- Ties together the upper ends of two plastic side plates in a camera mount's yoke, so that they can't lean in or out.
- The plates' inner faces are 31.75 mm apart. Each has a 3.7 mm hole on the spacer's line, and a 6-32 screw stands 6.35 mm out of each face.
- From that line, a servo's flat side is 4.9 mm away and the plates' rounded top edge 4.3 mm.
- It works under the screws' clamping force and a share of an 80 N push along its length.
- Dry indoor use; one per mount, 1,000 mounts a year.

The length is given, 31.75 mm, and the room is a circle of little more than 4 mm radius. Bright 6061-T6 bar of 6.35 mm fits it: 1.8 mm from the servo and 1.1 mm inside the plates' edge. Even all 80 N over its tapped section, about 22 mm², is under 4 MPa. The screws clamp harder, but the plates' ABS would crush under the spacer's ends, rings of about 15 mm², before 1 kN. That is 45 MPa in the tapped section, against a yield of about 275 MPa, so strength settles nothing.

The bar is faced to length on the lathe, which gives the plates square ends to pull against. Each end is drilled 2.7 mm x 11 and tapped 6-32 for 8 mm, enough for the 6.35 mm of screw. Two blind holes of four diameters drill more easily than one through hole of nearly twelve. The ends and the thread mouths are chamfered.

CAD program (FreeCAD, mm):

```python
"""Cross spacer."""

import FreeCAD as App
import Part
from FreeCAD import Vector

LEAD_IN = 0.3  # chamfer on the bar's ends
MOUTH = 0.15  # chamfer on tapped holes
NO6 = 3.505
NO6_DRILL = 2.7
ROD_D = 6.35
YOKE_GAP = 31.75
SPACER_THREAD, SPACER_HOLE = 8, 11


def blind_hole(at, along, d, depth):
    """A drilled hole with its 118 degree point; depth is to the end of the full diameter."""
    hole = Part.makeCylinder(d / 2, depth, at, along)
    point = Part.makeCone(d / 2, 0, 0.3 * d, at + along * depth, along)
    return hole.fuse(point)


def rod(d, length):
    """A length of round bar with chamfered ends, standing on z = 0."""
    bar = Part.makeCylinder(d / 2, length)
    rims = [e for e in bar.Edges if isinstance(e.Curve, Part.Circle)]
    return bar.makeChamfer(LEAD_IN, rims)


def tapped_ends(length, thread, depth):
    """A thread with a chamfered mouth in each end of a rod."""
    tools = []
    for at, along in (
        (Vector(0, 0, length), Vector(0, 0, -1)),
        (Vector(0, 0, 0), Vector(0, 0, 1)),
    ):
        hole = Part.makeCylinder(thread / 2, depth, at, along)
        mouth = Part.makeCone(thread / 2 + MOUTH, thread / 2, MOUTH, at, along)
        tools.append(hole.fuse(mouth))
    return tools


spacer = rod(ROD_D, YOKE_GAP)
spacer = spacer.cut(blind_hole(Vector(0, 0, 0), Vector(0, 0, 1), NO6_DRILL, SPACER_HOLE))
spacer = spacer.cut(blind_hole(Vector(0, 0, YOKE_GAP), Vector(0, 0, -1), NO6_DRILL, SPACER_HOLE))
for tool in tapped_ends(YOKE_GAP, NO6, SPACER_THREAD):
    spacer = spacer.cut(tool)

result = spacer.removeSplitter()
Part.show(result)
```
